Car drive units are shipped filled with oil, and both half-shaft openings must stay shut until the shafts go in; two openings a unit make 300,000 pieces a year. Each opening holds a rubber lip seal for a 40 mm shaft, its lip 6.5 mm below the housing's end face. The face round the seal reaches 76 mm diameter at one end of the unit and 71 mm at the other, and a metal hub lies 16 mm below it. A fitter pushes the part in and pulls it out by hand, and it must not scratch the lip.

The lip seal is already there to hold oil, so the cap simply takes the shaft's place in it. Soft LDPE cannot scratch the lip, gives a little as it goes in and is cheap enough to throw away.

- **Plug:** about 40.4 mm across at the lip, so the rubber grips it. The end tapers to 34 mm to find the hole. It reaches 12 mm deep, 4 mm short of the hub.
- **Flange:** 79 mm across, it stops the cap on the housing and shields the seal from dirt. On the 71 mm face it catches only the outermost half millimetre. It stops the cap but doesn't grip the housing, so at both ends the lip alone keeps the cap from coming out.
- **Grip:** a cross of 1 mm ribs inside the hollow plug gives fingers a hold and stiffens its floor, but not its wall at the lip, which is 2.5 mm beyond the ribs' ends.

The walls are about 1.5 mm throughout, so the cap cools quickly and evenly in the mould.

The model, in build123d:

```python
"""Output cap."""

import math
from functools import cache
from build123d import *

def polar(radius, angle, about=(0, 0)):
    return about[0] + radius * math.cos(math.radians(angle)), about[1] + radius * math.sin(math.radians(angle))


AXIS = (0, 0)
RIB = 4.5
LIP_SEAL = (40, 62, 8)


def outline(corners):
    """A face through corners (x, y), or (x, y, radius) where they are rounded."""
    points, runs, edges = [Vector(c[0], c[1]) for c in corners], [], []
    for k, (corner, point) in enumerate(zip(corners, points)):
        radius = corner[2] if len(corner) > 2 else 0
        if not radius:
            runs.append([point])
            continue
        back, on = (points[k - 1] - point).normalized(), (points[(k + 1) % len(points)] - point).normalized()
        half = math.acos(back.dot(on)) / 2
        reach, rise = radius / math.tan(half), radius / math.sin(half) - radius
        runs.append([point + back * reach, point + (back + on).normalized() * rise, point + on * reach])
    for run, following in zip(runs, runs[1:] + runs[:1]):
        if len(run) == 3:
            edges.append(Edge.make_three_point_arc(*run))
        edges.append(Edge.make_line(run[-1], following[0]))
    return Face(Wire(edges))


def belt(circles, grow=0):
    """The face inside a belt that runs anticlockwise round circles (x, y, radius); a negative radius bends it in."""
    wheels, spans, edges = [(Vector(x, y), r + grow) for x, y, r in circles], [], []
    for (a, ra), (b, rb) in zip(wheels, wheels[1:] + wheels[:1]):
        out = (b - a).normalized().rotate(Axis.Z, -math.degrees(math.acos((ra - rb) / (b - a).length)))
        spans.append((a + out * ra, b + out * rb))
    for (start, end), following in zip(spans, spans[1:] + spans[:1]):
        edges += [Edge.make_line(start, end), Edge.make_tangent_arc(end, end - start, following[0])]
    return Face(Wire(edges))


def strip(start, end, width=RIB):
    return belt([(*start, width / 2), (*end, width / 2)])


def prism(face, foot, tip, draft=0, edge=0, true_at=None):
    """A face drawn from level foot to level tip. It narrows toward the tip by draft, where its edge may be rounded,
    and has the face's size at the tip, or at level true_at."""
    way = Vector(0, 0, math.copysign(1, tip - foot))
    solid = Solid.extrude(face.translate((0, 0, foot)), (0, 0, tip - foot))
    if draft:
        sides = solid.faces().filter_by(Plane.XY, reverse=True)
        solid = solid.draft(sides, Plane((0, 0, tip if true_at is None else true_at), z_dir=way), draft)
    if edge:
        solid = solid.fillet(edge, solid.faces().filter_by(Plane.XY).sort_by(Axis((0, 0, 0), way))[-1].edges())
    return solid


def listed(*items):
    return [one for item in items for one in (item if isinstance(item, list) else [item])]


def pad(faces, foot, tip, draft=0, edge=0, on=Plane.XY):
    """Bosses, ribs or plates that have the faces' size at their tip."""
    return [prism(face, foot, tip, draft, edge).move(on.location) for face in listed(faces)]


def turned(profile, at=AXIS):
    """Corners (radius, z) or (radius, z, fillet), revolved about an axis along z."""
    section = Plane(origin=(*at, 0), x_dir=(1, 0, 0), z_dir=(0, -1, 0)) * outline(profile)
    return Solid.revolve(section, 360, Axis((*at, 0), (0, 0, 1)))


def join(*features):
    add(listed(*features))


@cache
def make_output_cap():
    """Its flange lies on z = 0, and its plug sticks in the lip seal; the cross is the grip."""
    plug_r = LIP_SEAL[0] / 2
    with BuildPart() as cap:
        join(turned([(0, -12), (plug_r - 3, -12), (plug_r + 0.15, -8), (plug_r + 0.35, 0), (plug_r + 1.5, 3.5),
                     (34.5, 3.5), (35, 0), (39.5, 0), (39.3, 1.5), (36.4, 1.5), (36, 5, 1), (plug_r + 0.3, 5, 0.8),
                     (plug_r - 1.15, 0), (plug_r - 1.35, -7.4), (plug_r - 3.8, -10.5), (0, -10.5)]),
             pad([strip(polar(15.5, a), polar(-15.5, a), 1) for a in (5, 95)], -11, 2, 1))
    return cap.part


result = make_output_cap()
```
